The rear shell of a guide robot's torso hides its electronics and shoulder drives; 150 are needed a year, and visitors may push it with 50 N. With y back and z up from the floor under the wheel axis, it meets the 392 mm wide chest along a seam that runs down and forwards from (78, 1285) at 14° to the vertical, and stands on a surface that rises backward at 16° from (−173, 422). Four M4 screws, 116 x 400 mm, hold it to brackets on a plane through (139, 831) that leans back 6°, where a 156 x 370 mm hatch, with 76 mm wide tabs at top and bottom for screws at 50 x 400 mm, gives access; 25 mm shafts leave both sides at (57, 1198), servos inside reach x = ±191 as far back as y = 145, a group of posts 84 mm across rises round y = 78, and side panels need 12 mm grommets at (148, 1130) and (171, 1225). Three lips bonded inside each side of the chest reach 14 mm in behind the shell's front edges, and carry its flanks.

A shell this large, at 150 a year, suits vacuum forming: ABS with a 2.5 mm wall, trimmed on a router and painted. It is drawn into a hollow tool, so the visible outside takes the tool's shape.

The lower part is a column with 105 mm corners. Above it a deeper lobe with 10 mm edges makes room for the shoulder drives, and a 6 mm radius softens the crease between them. The sides have 1° of draft. More would cost room, since the wall already passes the servos by only about 1 mm.

Seam and foot are each trimmed for a 0.6 mm gap, which hides small errors of forming.

The hatch opening is 132 x 340 mm, so the hatch laps it all round. Screw holes are 5.5 mm for M4, to let the shell settle. The shaft holes are 32 mm, which leaves 3.5 mm round each shaft, and the neck hole is 92 mm. Both are shared with the chest.

The part in CadQuery (millimetres):

```python
"""Torso back. It is drawn where it stands in the robot, then laid on its open front: the origin is at the robot's y = -173, z = 422, and x points to the robot's right, y up and z back."""

import math
import cadquery as cq

SIDES = (1, -1)


def sin(degrees):
    return math.sin(math.radians(degrees))


def cos(degrees):
    return math.cos(math.radians(degrees))


def tan(degrees):
    return math.tan(math.radians(degrees))


def grid(wide, long, x=0, y=0):
    """The corners of a hole pattern; a pattern without width or length is a pair."""
    return sorted({(x + i * wide / 2, y + j * long / 2) for i in SIDES for j in SIDES})


CLEAR = {2.5: 2.9, 3: 3.4, 4: 4.5, 5: 5.5, 6: 6.6}  # ISO 273 clearance holes
WALL = 2.5  # formed ABS shells
LEAN = 6
FACE = cq.Plane((0, -124, 888), (1, 0, 0), (0, -cos(LEAN), sin(LEAN)))  # the chest at the screen's middle; its y is called v
TORSO_HALF_W, TORSO_DEPTH, TORSO_TOP, TORSO_DRAFT = 196, 270, 1285, 1
LOBE_EDGE_R = 10
COLUMN_R = 105
CREASE_R = 6
NECK_Y = 78
SEAM_LEAN = 14
SEAM = cq.Plane((0, NECK_Y, TORSO_TOP), (1, 0, 0), (0, -cos(SEAM_LEAN), sin(SEAM_LEAN)))  # between front and back
FOOT_SLOPE, FOOT_V = 16, -469
FOOT = cq.Plane(FACE.toWorldCoords((0, FOOT_V)), (1, 0, 0), (0, -sin(FOOT_SLOPE), cos(FOOT_SLOPE)))  # the surface that the shell stands on
SEAM_GAP = 0.6
BACK_BED = cq.Plane(FOOT.origin, (-1, 0, 0), (0, 1, 0))  # the back lies on this as it is formed
CHEST_V = 352
CREST = (32, TORSO_TOP, 220)  # corners of the side view: y, z, radius
LOBE = [(220, 1280, 92), (220, 1098, 110)]
LOBE_ROOT = (-20, 935)
BEZEL_DEPTH = 6
NECK_HOLE_D = 92  # on the seam, round the group of posts
NECK_PLANE = cq.Plane(SEAM.origin, (1, 0, 0), (0, 0, 1))
SHAFT_OPENING_D = 32
SHOULDER_Y, SHOULDER_Z = 57, 1198
DISPLAY_T = 36
GASKET_T = 2
GLASS_DEPTH = BEZEL_DEPTH + WALL + GASKET_T
DISPLAY_BACK = GLASS_DEPTH + DISPLAY_T
BRACKET_V = (-210, 190)
BRACKET_FRONT = 60
BRACKET_REAR = 18
BRACKET_L = (TORSO_DEPTH - WALL - DISPLAY_BACK) / cos(LEAN)
BACK_SCREW_PITCH, HATCH_SCREW_PITCH = 116, 50
BACK_SCREW_V = [v - BRACKET_FRONT + BRACKET_L * sin(LEAN) + BRACKET_REAR for v in BRACKET_V]
HATCH = cq.Plane(FACE.toWorldCoords((0, sum(BACK_SCREW_V) / 2, -TORSO_DEPTH)), (-1, 0, 0), FACE.zDir * -1)
BACK_SCREWS, HATCH_SCREWS = (grid(pitch, BRACKET_V[1] - BRACKET_V[0]) for pitch in (BACK_SCREW_PITCH, HATCH_SCREW_PITCH))
HATCH_OPENING = (132, 340, 14)
LOBE_STUDS_Z = (1130, 1225)
LOBE_STUDS_BEHIND = 105
PANEL_GROMMET = (12, 5.6, 14.4, 2.2)


def rounded_outline(corners, inset=0):
    """A convex side view from corners (y, z, radius), its edge moved inward by inset."""
    points = [cq.Vector(c[0], c[1], 0) for c in corners]
    arcs = []
    for k, point in enumerate(points):
        into, onward = (point - points[k - 1]).normalized(), (points[(k + 1) % len(points)] - point).normalized()
        half = into.getAngle(onward) / 2
        bisector = (onward - into).normalized()
        corner = point + bisector * (inset / math.cos(half))
        radius = max(corners[k][2] - inset, 0)
        reach = radius * math.tan(half)
        middle = corner + bisector * (radius / math.cos(half) - radius)
        arcs.append((radius, corner - into * reach, middle, corner + onward * reach))
    outline = cq.Workplane("YZ").moveTo(arcs[-1][3].x, arcs[-1][3].y)
    for radius, start, middle, end in arcs:
        outline = outline.lineTo(start.x, start.y)
        if radius:
            outline = outline.threePointArc((middle.x, middle.y), (end.x, end.y))
    return outline.close()


def flanks(half_w):
    """All that lies between the torso's two drafted sides."""
    front, rear = half_w + 600 * tan(TORSO_DRAFT), half_w - 600 * tan(TORSO_DRAFT)
    return (
        cq.Workplane(cq.Plane(SEAM.origin, (1, 0, 0), SEAM.yDir))
        .polyline([(-front, -600), (front, -600), (rear, 600), (-rear, 600)])
        .close()
        .extrude(1300, both=True)
    )


def back_body(wall=0):
    """A round-backed column under the shoulder lobe, running on past seam and foot as its forming tool does."""
    front_y = FOOT.origin.y - 10
    ahead = [(front_y, a[1] + (front_y - a[0]) * (b[1] - a[1]) / (b[0] - a[0]), 0) for a, b in ((LOBE[1], LOBE_ROOT), (LOBE[0], CREST))]
    lobe = (
        rounded_outline(LOBE + ahead, wall)
        .extrude(2 * TORSO_HALF_W, both=True)
        .intersect(flanks(TORSO_HALF_W - wall))
    )
    lobe = (
        lobe.faces("<X or >X")
        .edges()
        .filter(lambda e: e.Center().y > front_y + 10)
        .fillet(LOBE_EDGE_R - wall)
    )

    # the column's back runs from 10 below the foot to inside the lobe
    down = (-10 - (HATCH.origin - FOOT.origin).dot(FOOT.zDir)) / HATCH.yDir.dot(FOOT.zDir)
    low = HATCH.origin + HATCH.yDir * down
    high = FACE.toWorldCoords((0, CHEST_V - 20, -TORSO_DEPTH))
    corners = [
        (low.y, low.z, 0),
        (high.y, high.z, 0),
        (front_y, high.z, 0),
        (front_y, low.z - (low.y - front_y) * tan(FOOT_SLOPE), 0),
    ]
    column = (
        rounded_outline(corners, wall)
        .extrude(2 * TORSO_HALF_W, both=True)
        .intersect(flanks(TORSO_HALF_W - 1 - wall))
    )
    column = column.faces("<X or >X").edges(">Y").fillet(COLUMN_R - wall)

    def in_crease(edge):
        """Whether an edge lies on both the column and the lobe, behind their common front."""
        middle = cq.Vertex.makeVertex(*edge.positionAt(0.5).toTuple())
        return edge.Center().y > front_y + 10 and all(middle.distance(part.val()) < 0.01 for part in (column, lobe))

    return column.union(lobe).edges().filter(in_crease).fillet(CREASE_R + wall)


def flank(side):
    """The outside of the back's drafted side wall."""
    normal = cq.Vector(side * cos(TORSO_DRAFT), 0, 0) - SEAM.zDir * sin(TORSO_DRAFT)
    x = TORSO_HALF_W - SEAM.origin.dot(SEAM.zDir) * tan(TORSO_DRAFT)
    return cq.Plane((side * x, 0, 0), cq.Vector(0, 0, 1).cross(normal), normal)


def on_flank(side, points):
    """Places y and z in the coordinates of a flank."""
    places = [flank(side).toLocalCoords(cq.Vector(side * (TORSO_HALF_W - 2 * WALL), y, z)) for y, z in points]
    return [(p.x, p.y) for p in places]


def lobe_studs():
    return [(NECK_Y - (TORSO_TOP - z) * tan(SEAM_LEAN) + LOBE_STUDS_BEHIND / cos(SEAM_LEAN), z) for z in LOBE_STUDS_Z]


def pins(plane, points, d, z0, z1):
    """Cylinders for holes or bosses, from z0 to z1 over a plane."""
    return cq.Workplane(plane).workplane(offset=z0).pushPoints(points).circle(d / 2).extrude(z1 - z0)


standing = (
    back_body()
    .cut(back_body(WALL))
    .cut(cq.Workplane(SEAM).workplane(offset=-SEAM_GAP / 2).rect(4000, 4000).extrude(2000))
    .cut(cq.Workplane(FOOT).workplane(offset=SEAM_GAP).rect(4000, 4000).extrude(-2000))
)

hatch = (
    cq.Sketch()
    .rect(HATCH_OPENING[0], HATCH_OPENING[1])
    .vertices()
    .fillet(HATCH_OPENING[2])
    .reset()
    .push(BACK_SCREWS + HATCH_SCREWS)
    .circle(CLEAR[5] / 2)
    .reset()
)
standing = standing.cut(cq.Workplane(HATCH).placeSketch(hatch).extrude(2 * WALL, both=True))

# the top edge is sawn square
standing = standing.cut(
    cq.Workplane("XY").box(4 * TORSO_HALF_W, 20, 20).translate((0, NECK_Y + SEAM_GAP / 2 - 10, TORSO_TOP))
)

standing = standing.cut(pins(NECK_PLANE, [(0, 0)], NECK_HOLE_D, -20, 1))
standing = standing.cut(
    pins(cq.Plane.named("YZ"), [(SHOULDER_Y, SHOULDER_Z)], SHAFT_OPENING_D, -2 * TORSO_HALF_W, 2 * TORSO_HALF_W)
)
for side in SIDES:
    standing = standing.cut(pins(flank(side), on_flank(side, lobe_studs()), PANEL_GROMMET[0], -2 * WALL, 1))

result = cq.Workplane(obj=standing.val().moved(cq.Location(BACK_BED).inverse))
```
